Each cutting tooth of a mulcher's rotor needs a block that carries it on the drum, 2,160 blocks a year. The drum is 219 mm in diameter and turns at 2,370 rpm. The tooth is 55 mm square and 32 thick, and its centre must stand 150 mm above the drum's axis; its back has a tenon 26 mm wide and 4 high, with 1 mm radii at its root, running radially over the full 55 mm, and an M16 thread in the middle. It weighs 0.63 kg and so pulls outward with 5.8 kN. The motor's peak adds 410 N at the tip, and stumps and stones add hard blows from the front. Users turn or change teeth in the field.

Blows push the tooth back, so it wants a solid block behind its whole width. I saw the block from S355 flat bar: 55 mm wide like the tooth, 38 thick, and 68 tall. It ends 177.5 mm from the axis, level with the tooth's outer edge.

A milled groove, 26.2 wide and 4.5 deep, keeps the tooth from turning. It is 0.5 mm deeper than the tenon, so the tooth seats on the flat faces and not on the tenon. Its mouth is chamfered by 1 mm to clear the radii at the tenon's root. A 17.5 mm hole, 40.5 mm above the drum, passes an M16 bolt from behind, where the wood does not strike first.

The block's own 1.0 kg pulls with another 8.8 kN. Together with the tooth, its bolt and washer that is about 16 kN. It goes through the weld round the foot, not through the foot's whole area. A fillet with a 5 mm throat, 160 mm long without the groove, bears 20 MPa on average. At the front it bears about 48 MPa, because the tooth hangs ahead of the block and the groove takes half of the front weld. Such a weld holds some 240 MPa under a steady load. The blows load the front too, and repeated ones crack a weld at far less, so whoever turns or changes a tooth must look there for cracks. The foot stays flat on the round drum. The gap is only 1.7 mm at its edges, and the weld fills it, which saves milling a saddle.

The part in CadQuery (millimetres):

```python
"""Holder. It stands on the drum at Z = 0; the tooth sits on its -Y face."""

import cadquery as cq

CLEAR = {3: 3.4, 4: 4.5, 5: 5.5, 6: 6.6, 8: 9, 10: 11, 12: 13.5, 16: 17.5, 20: 21}
DRUM_D = 219
HOLDER_W, HOLDER_T, HOLDER_H, TOOTH_R = 55, 38, 68, 150
TENON_W = 26
TENON_H = 4
GROOVE_W = TENON_W + 0.2
GROOVE_H = TENON_H + 0.5
GROOVE_CHAMFER = 1

holder = (
    cq.Workplane("XY")
    .polyline(
        [
            (-HOLDER_W / 2, HOLDER_T / 2),
            (-HOLDER_W / 2, -HOLDER_T / 2),
            (-GROOVE_W / 2 - GROOVE_CHAMFER, -HOLDER_T / 2),
            (-GROOVE_W / 2, -HOLDER_T / 2 + GROOVE_CHAMFER),
            (-GROOVE_W / 2, -HOLDER_T / 2 + GROOVE_H),
            (GROOVE_W / 2, -HOLDER_T / 2 + GROOVE_H),
            (GROOVE_W / 2, -HOLDER_T / 2 + GROOVE_CHAMFER),
            (GROOVE_W / 2 + GROOVE_CHAMFER, -HOLDER_T / 2),
            (HOLDER_W / 2, -HOLDER_T / 2),
            (HOLDER_W / 2, HOLDER_T / 2),
        ]
    )
    .close()
    .extrude(HOLDER_H)
    .faces(">Y")
    .workplane(origin=(0, 0, TOOTH_R - DRUM_D / 2))
    .hole(CLEAR[16])
)

result = holder
```
